Bottom cap of an upright flow cell for well water. Heights are from its underside, in mm.

- Tube: bore 38.1, end face at 31.5. Its 45 nose carries a 2 mm O-ring on a 41.9 groove, centred at 39.5.
- Locking ring, 68 across: internal thread 2-1/4-12 UN from 32.1 to 45.8; a retaining ring starts at 47.85. Pull 273 N.
- Inlet coupling: taper R1/4, radial at 20, bore 6.4, nipple tip 25.3 from the axis. Pipe taps are ISO 7.
- Spike on the axis: 15 shank up to 5, then 1/2-13 UNC stud to 22. Push 150 N at the tip, 98.5 below the underside, along the axis or across it; bending 14.8 N m at the underside.
- Two flanged inserts, pressed in hot: body 8 x 12.7, knurls 8.5 across, flange 9.5 x 0.6, 25 either side of the axis, square to the inlet.
- Water drains through the inlet, touches no metal and must not jet at the sensors above.
- Wet hands grip it. 1,000 a year, without moulds.

PVC keeps metal off the water, and without moulds the cap is turned from bar, then milled and drilled.

The spike needs a blind hole on the axis, so I leave a 19 mm boss round it and cut a ring channel outside. The inflow meets the boss and spreads. The channel's floor is at 16.8 mm, level with the bottom of the coupling's bore, so the chamber drains to a few drops. Rounded corners make it easier to wipe.

The spike's hole stops 3 mm below the boss's top. The inserts' holes, 14.5 mm deep, stay nearly 4 mm from the channel. The port is tapped only 16.5 mm deep, so that the drill's point stops 2 mm short of the boss.

The socket is 45.2 mm, for 17% squeeze, with a 15° lead-in. The spigot's thread is cut 0.2 mm small to run with silt on it, and the 68 mm grip is knurled.

CAD program (CadQuery, mm):

```python
"""Base."""

import math
import cadquery as cq

CAP_D = 68
KNURL_TEETH, KNURL_RISE, KNURL_DEPTH = 148, 2.1, 0.15  # diamonds round the grip, their length, and how deep they are pressed; their raised points are left off
BEVEL = 3.2
EDGE = 0.3
BASE_L = 31.5
UNION_D = 57.15
SPIGOT_D, SPIGOT_L = UNION_D - 0.2, 13  # its thread is cut small, to run freely with silt on it
RELIEF_W = 3.3
SPIGOT_RELIEF_D = 54.1
THREAD_LEAD = 1.4
SOCKET_D = 45.2
LEAD_L, LEAD_ANGLE = 2.5, 15  # lead-in for the tube's O-ring
CHANNEL_W, CHANNEL_R = 9.525, 2.286  # ring channel in the base: spreads the inflow round the spike's boss
PORT_D = 13.16
PORT_DRILL, PORT_RUN_OUT = 11.5, 2.5  # the drill, and how far it goes past the tap
INLET_THREAD = 16.5
PORT_SINK = 15  # across the countersink at the grip's crown
INLET_AT = 20  # from the base's face
BORE = 38.1
SEAT_D, SEAT_L = 25.4 * 19 / 32, 5  # the full shank stands in the base and takes side loads
STUD_D = 12.7
STUD_DRILL, STUD_HOLE, STUD_THREAD, STUD_SINK = 10.8, 28.5, 25.5, 13
INSERT_SPACING = 50
FLANGE_T = 0.6
INSERT_D = 8
INSERT_HOLE, RECESS_D = 14.5, 9.6
FLOW_D = 6.4
KNURL_D = CAP_D - 0.04  # over the diamonds' points
FLOOR = INLET_AT - FLOW_D / 2  # level with the bottom of the inlet's bore, so that the cell drains
LEAD_R = LEAD_L * math.tan(math.radians(LEAD_ANGLE))
PORT_POINT = PORT_DRILL / 2 / math.tan(math.radians(59))


def knurled(piece, start, end):
    """The piece with a diamond knurl on its grip, which runs out through the chamfers at z = start and end."""
    rows = math.ceil((end - start + 2 * KNURL_DEPTH) / (KNURL_RISE / 2))
    levels = [start - CAP_D, *(start - KNURL_DEPTH + row * KNURL_RISE / 2 for row in range(rows + 1)), end + CAP_D]

    def corner(step, row):
        """Points and pits take turns, round the grip and along it."""
        radius = KNURL_D / 2 - KNURL_DEPTH * ((step + row) % 2)
        angle = math.pi * step / KNURL_TEETH
        return cq.Vector(radius * math.cos(angle), radius * math.sin(angle), levels[row])

    def face(corners):
        return cq.Face.makeFromWires(cq.Wire.makePolygon(corners, close=True))

    facets = [face([corner(step, row), corner(step + side, row), corner(step, beside)])
              for row in range(len(levels)) for step in range(row % 2, 2 * KNURL_TEETH, 2)
              for side in (-1, 1) for beside in (row - 1, row + 1) if 0 <= beside < len(levels)]
    ends = [face([corner(step, row) for step in range(2 * KNURL_TEETH)]) for row in (0, len(levels) - 1)]
    bar = cq.Solid.makeSolid(cq.Shell.makeShell([*facets, *ends]))
    swarf = cq.Workplane("XY").cylinder(4 * CAP_D, CAP_D / 2).cut(piece)
    return cq.Workplane(obj=bar).cut(swarf)


def cap_blank(length):
    """The turned blank: grip from z = 0, threaded spigot, and the socket for the tube."""
    end = length + SPIGOT_L
    grip = (
        cq.Workplane("XY").circle(CAP_D / 2).extrude(length)
        .edges("<Z").chamfer(BEVEL)
        .edges(">Z").chamfer(EDGE)
    )
    relief = cq.Workplane("XY", origin=(0, 0, length)).circle(SPIGOT_RELIEF_D / 2).extrude(RELIEF_W)
    spigot = (
        cq.Workplane("XY", origin=(0, 0, length + RELIEF_W))
        .circle(SPIGOT_D / 2).extrude(SPIGOT_L - RELIEF_W)
        .edges(">Z").chamfer(THREAD_LEAD)
    )
    socket = (
        cq.Workplane("XZ")
        .polyline([(0, length), (SOCKET_D / 2, length), (SOCKET_D / 2, end - LEAD_L), (SOCKET_D / 2 + LEAD_R, end), (0, end)])
        .close()
        .revolve(360, (0, 0, 0), (0, 1, 0))
    )
    return grip.union(relief).union(spigot).cut(socket)


def port_hole(z, tapped):
    """A side port toward +x: countersink, thread, and the tap drill's hole with its point."""
    drilled = tapped + PORT_RUN_OUT
    return (
        cq.Workplane("XZ", origin=(CAP_D / 2, 0, z))
        .polyline([(0, 0), (-drilled - PORT_POINT, 0), (-drilled, PORT_DRILL / 2), (-tapped, PORT_DRILL / 2), (-tapped, PORT_D / 2),
                   ((PORT_D - PORT_SINK) / 2, PORT_D / 2), (0, PORT_SINK / 2)])
        .close()
        .revolve(360, (0, 0, 0), (1, 0, 0))
    )


blank, inlet = cap_blank(BASE_L), port_hole(INLET_AT, INLET_THREAD)
channel = (
    cq.Workplane("XY", origin=(0, 0, FLOOR))
    .circle(BORE / 2).circle(BORE / 2 - CHANNEL_W).extrude(BASE_L - FLOOR)
    .edges("<Z").fillet(CHANNEL_R)
)
base = (
    blank.cut(channel).cut(inlet)
    .faces("<Z").workplane(origin=(0, 0, 0))
    .cboreHole(STUD_DRILL, SEAT_D, SEAT_L, STUD_HOLE)
    .faces("<Z").workplane(offset=-SEAT_L, origin=(0, 0, 0))
    .cskHole(STUD_D, STUD_SINK, 90, STUD_THREAD - SEAT_L)
    .faces("<Z").workplane(origin=(0, 0, 0))
    .pushPoints([(0, -INSERT_SPACING / 2), (0, INSERT_SPACING / 2)])
    .cboreHole(INSERT_D, RECESS_D, FLANGE_T, INSERT_HOLE)
)

result = knurled(base, BEVEL, BASE_L)
```
